- Connects a pull wire to a floating plate that shares the pull between three fingers. The plate must be free to lean while the wire pulls straight.
- The plate's spherical socket is 14.3 mm across, with 10.4 mm openings above and below.
- The wire is 1 mm steel rope. It comes from below and ends in a crimped sleeve, 2.4 mm across and 4 mm long.
- Pull: 120 N in use, and 300 N in a single static test.
- The sleeve must not stand out of the ball, and the pull should not tip the plate.
- Two a year, used indoors.

If the wire pulled above or below the ball's centre, it would add a moment as the plate leans. So the sleeve rests on a shoulder exactly at the centre: a 2.5 mm bore comes down to it from above, and a 1.5 mm hole carries on for the wire. The sleeve's top then lies 2 mm inside the ball.

That shoulder decides the material. The sleeve touches a ring of only 2.8 mm², and 300 / 2.8 gives about 110 MPa. A printed plastic ball would crush there; 303 stainless holds it and turns well.

The ball is 14 mm across, for 0.15 mm of play all round. It presses on the socket over about 60 mm², or 5 MPa in the test. Flats 12 mm apart cut off both poles and give the drill a square start.

The part in build123d (millimetres):

```python
"""Ball."""

from build123d import *

SLEEVE_SEAT = 2.5
BALL_D = 14
BALL_FLAT = 6
WIRE_HOLE_D = 1.5


def span(half):
    return (-half, half)


def block(x, y, z, mode=Mode.ADD):
    """A box between two values on each axis."""
    with Locations(tuple(sum(pair) / 2 for pair in (x, y, z))):
        Box(*(abs(pair[1] - pair[0]) for pair in (x, y, z)), mode=mode)


with BuildPart() as ball:
    Sphere(BALL_D / 2)
    block(span(BALL_D), span(BALL_D), span(BALL_FLAT), Mode.INTERSECT)
    with Locations((0, 0, BALL_FLAT)):
        CounterBoreHole(WIRE_HOLE_D / 2, SLEEVE_SEAT / 2, BALL_FLAT)       # the drive wire's sleeve seats at the centre

result = ball.part
```
